Cables and air tubes enter a painting robot through a plate on the back of its supply box. The joint under that plate must hold air in and solvent vapour out.
- Plate: stainless, 6 mm thick, 216 × 160 mm with 12 mm corner radii.
- Box: a milled iron face with a window of 172 × 116 mm, 14 mm corner radii, on the same centre.
- Eight M6 screws, from that centre: (±97, ±69), (0, ±69) and (±97, 0) mm.
- Inside pressure up to 8 kPa. The cables tug at the plate now and then.
- Room temperature, splashes of hydrocarbon solvent.
- 400 needed yearly.

Two flat, stiff faces and 8 kPa call for no more than a flat gasket. FKM sheet is chosen because solvent can run down the cables to this joint. A steel-rule die cuts it.

The window copies the box's opening exactly, so no rubber hangs into the way of the connectors and leads that pass through. Outside, the gasket ends 0.5 mm short of the plate's edge. That leaves a strip about 21.5 mm wide, with 6.5 mm of rubber or more on both sides of each 7 mm screw hole.

A squeeze from 2 mm to 1.6 mm, a fifth, is out of reach with this strip. Solid rubber keeps its volume, and the strip is wide for its thickness: its shape factor is 21.5 / (2 × 2) = 5.4. With a modulus of about 5.5 MPa at 70 Shore A, between faces that grip it, its stiffness is 4/3 × 5.5 × (1 + 5.4²), or about 220 MPa, so a fifth would take 44 MPa. Eight M6 screws at about 9 kN each press its 14 000 mm² with 5 MPa. That squeezes it by some 0.05 mm, and a little more where the rubber slips.

The 5 MPa is far above 8 kPa, but it is a mean. So small a squeeze leaves little to make up for the 6 mm plate's bending between screws up to 97 mm apart, and the joint may leak midway. Brush it with soapy water at 8 kPa on the first box. If it bubbles, keep only a strip 7 mm wide inside the screws: a fifth then takes 6 MPa on 4000 mm², or 3 kN a screw. Tighten the screws to only about 3.6 N m then, since 9 kN each would squeeze it by about a third. The wide strip helps to steady the plate when a cable is pulled; on the narrow one, the screws' 24 kN in all does that.

The model, in FreeCAD:

```python
"""Entry gasket."""

import FreeCAD as App
import Part
from FreeCAD import Vector

GASKET_SHEET = 2


def oblong(x0, x1, y0, y1, r, inset=0.0):
    """A rectangle with round corners."""
    box = Part.makeBox(x1 - x0 - 2 * inset, y1 - y0 - 2 * inset, GASKET_SHEET, Vector(x0 + inset, y0 + inset, 0))
    corners = [e for e in box.Edges if e.BoundBox.ZLength > GASKET_SHEET / 2]
    return box.makeFillet(r - inset, corners)


ENTRY, ENTRY_WINDOW = (-108, 108, -80, 80, 12), (-86, 86, -58, 58, 14)
ENTRY_SCREWS = [(x, y) for x in (-97, 0, 97) for y in (-69, 69)] + [(-97, 0), (97, 0)]

holes = [Part.makeCylinder(7 / 2, GASKET_SHEET, Vector(x, y, 0)) for x, y in ENTRY_SCREWS]
result = oblong(*ENTRY, inset=0.5).cut([*holes, oblong(*ENTRY_WINDOW)])
Part.show(result)
```
